A 40 mm conduit hangs from a robot's elbow housing, and something must hold its end fitting. It has to stay on the housing when the neighbouring cover is removed.

Take the elbow's axis on the housing's rear face as datum. The fitting points straight down, on x 0 and 32 mm off the face. It has an M32 × 1.5 thread, 9 mm long, and a 44 mm shoulder that needs a flat seat. Cables pass up through it.

The housing offers two M6 threads, 12 mm deep, at x ±23, y −96.5. Its lower edge is an arc of 109 mm radius about the datum, and nothing should stand out past it. The cover's notch leaves a 2.2 mm gap round the holder's two sides and outer face. A foam strip 5 mm wide, centred on y −96.5, seals that gap.

The conduit sways as the arm moves, and someone may pull on it with 200 N. Coolant mist is present. We need 120 each year.

This is a plain block milled from 6061-T6, because one thread and two long holes do not justify a pattern.

The arc of the housing's edge sets its place. A block 60 mm wide with its lower face at y −104 has its corners 108 mm from the datum, just inside the 109 mm edge.

It is 15 mm thick, so the M32 thread runs right through and takes the fitting's full 9 mm. The lower face is flat and 56 mm high, which seats the 44 mm shoulder completely.

The two M6 screws run through the block's full height, one on each side of the thread, with 3.7 mm of metal between. Their heads sink 6.5 mm, so nothing stands out where the cover fits over. But the cover's foam strip is 5 mm wide and crosses these 11 mm recesses, and if they stayed open, mist could creep under it through the 0.5 mm gap round each head. So both recesses, with the screws' sockets, are filled flush with silicone sealant, which sets before the cover goes on. To take the block off, a fitter first digs the sealant out of the sockets. The block needs no separate bracket or foot.

The part in FreeCAD (millimetres):

```python
"""Gland block."""

import FreeCAD as App
import Part
from FreeCAD import Vector

DOWN = Vector(0, 0, -1)
FAR = Vector(0, 1, 0)

CLEARANCE, COUNTERBORE = 6.6, 11  # M6


def drill(point, way, d, depth):
    """What one hole takes away, from 0.5 outside its mouth."""
    return Part.makeCylinder(d / 2, depth + 0.5, point - way * 0.5, way)


GLAND_BLOCK, ELBOW_GLAND_Z, ELBOW_GLAND_FACE = (60, 15, 56), 32, -104
GLAND_BLOCK_Y = ELBOW_GLAND_FACE + GLAND_BLOCK[1] / 2
GLAND_BLOCK_PATTERN = [(-23, GLAND_BLOCK_Y), (23, GLAND_BLOCK_Y)]
GLAND_THREAD = (32, 1.5)  # EN 60423
ELBOW_GLAND = drill(Vector(0, ELBOW_GLAND_FACE, ELBOW_GLAND_Z), FAR, GLAND_THREAD[0], GLAND_BLOCK[1] + 0.5)
# The cover's foam strip crosses the recesses, so silicone sealant fills them flush over the screws' heads
GLAND_BLOCK_HOLES = []
for x, y in GLAND_BLOCK_PATTERN:
    mouth = Vector(x, y, GLAND_BLOCK[2])
    GLAND_BLOCK_HOLES.append(drill(mouth, DOWN, CLEARANCE, GLAND_BLOCK[2] + 0.5))
    GLAND_BLOCK_HOLES.append(drill(mouth, DOWN, COUNTERBORE, 6.5))

part = Part.makeBox(*GLAND_BLOCK, Vector(-GLAND_BLOCK[0] / 2, ELBOW_GLAND_FACE, 0))
for hole in [ELBOW_GLAND, *GLAND_BLOCK_HOLES]:
    part = part.cut(hole)

result = part.removeSplitter()
Part.show(result)
```
